The battery lead of a toy robot runs past the end of a moulded tube on its swinging arch, and something must keep it from slipping off.

1. The tube's bore is 2.6 mm at the mouth and narrows by 0.6° a side. Outside, the tube is 4.7 mm across at its end.
2. Two wires, each 1.2 mm across, pass side by side against the tube, just behind its end.
3. The arch swings 70° and tugs lightly on the wires.
4. A parent fits the piece by hand, without tools or glue, after the lead is in place.
5. 100,000 a year, used indoors.

A plug with a brim does the job in one piece. The tube is already there, so the clip needs no screw or hole of its own. It is injection moulded in ABS.

The brim is 9.6 mm across. It overhangs the tube by (9.6 − 4.7) / 2 = 2.45 mm all round, twice a wire's thickness, so the wires can't slip over the end. It is 1.6 mm thick, and its outer edge is rounded.

The plug is 4 mm long and 2.45 mm across, 0.15 mm under the bore's mouth. Its first 2.5 mm below the brim is straight and has three crush ribs, which stand out to 2.7 mm across and make up for moulding variation. The bore is still 2.55 mm where the straight part ends, so only the ribs grip. The rest tapers by 2° a side to a bevelled tip, so that a thumb can start it straight.

A thumb can't push home a plug that fills the bore. The bore narrows, so over 3.7 mm a plug of 2.63 mm is on average 0.055 mm too large in diameter. In ABS (2300 MPa; 2.9 is the factor for a solid pin in this tube) that presses with 2300 × 0.055 / 2.6 / 2.9 = 17 MPa, and at a friction of 0.3 takes 17 × π × 2.6 × 3.7 × 0.3 = 150 N, before the ribs add theirs. An easy thumb push is about 50 N. On the slimmer plug the three ribs, each flattened 0.4 mm wide over 2.2 mm at 45 MPa, take about 3 × 0.4 × 2.2 × 45 × 0.3 = 36 N.

CAD program (CadQuery, mm):

```python
"""Lead clip. Plugs into a tube of the arch, and keeps the lead under its brim."""

import cadquery as cq

WALL = 1.6
DRAFT = 1
LEAD = 0.3
GRIP = 2.5
CRUSH_D = 0.6  # a crush rib's diameter
ARCH_TUBES = [((45.5, 157.5), 6.4, 32), ((77.5, 152), 4.8, 21), ((92, 103), 8, 18)]  # place, diameter, reach; the first is on the left only
LEAD_CLIP_D = 9.6


def post(d, length, proud):
    """A pin that is pressed home: a straight, ribbed land, then draft."""
    land = cq.Workplane("XY").circle(d / 2).extrude(-GRIP)
    # A round pin with a lead-in at its tip
    pin = (
        cq.Workplane("XY", origin=(0, 0, -GRIP))
        .circle(d / 2)
        .extrude(-(length - GRIP), taper=2)
        .faces("<Z")
        .edges()
        .chamfer(LEAD)
    )
    crush_ribs = (
        cq.Workplane("XY")
        .polarArray(d / 2 + proud - CRUSH_D / 2, 0, 360, 3)
        .circle(CRUSH_D / 2)
        .extrude(-(GRIP - LEAD))
    )
    return land.union(pin).union(crush_ribs)


bore = ARCH_TUBES[1][1] - 2.2  # at the tube's mouth
plug, ribs = bore - 0.15, bore + 0.1  # only the ribs grip, so a thumb can push it home
brim = (
    cq.Workplane("XY")
    .circle(LEAD_CLIP_D / 2)
    .extrude(WALL, taper=DRAFT)
    .faces(">Z")
    .edges()
    .fillet(0.6)
)
clip = brim.union(post(plug, 4, (ribs - plug) / 2))

result = clip
```
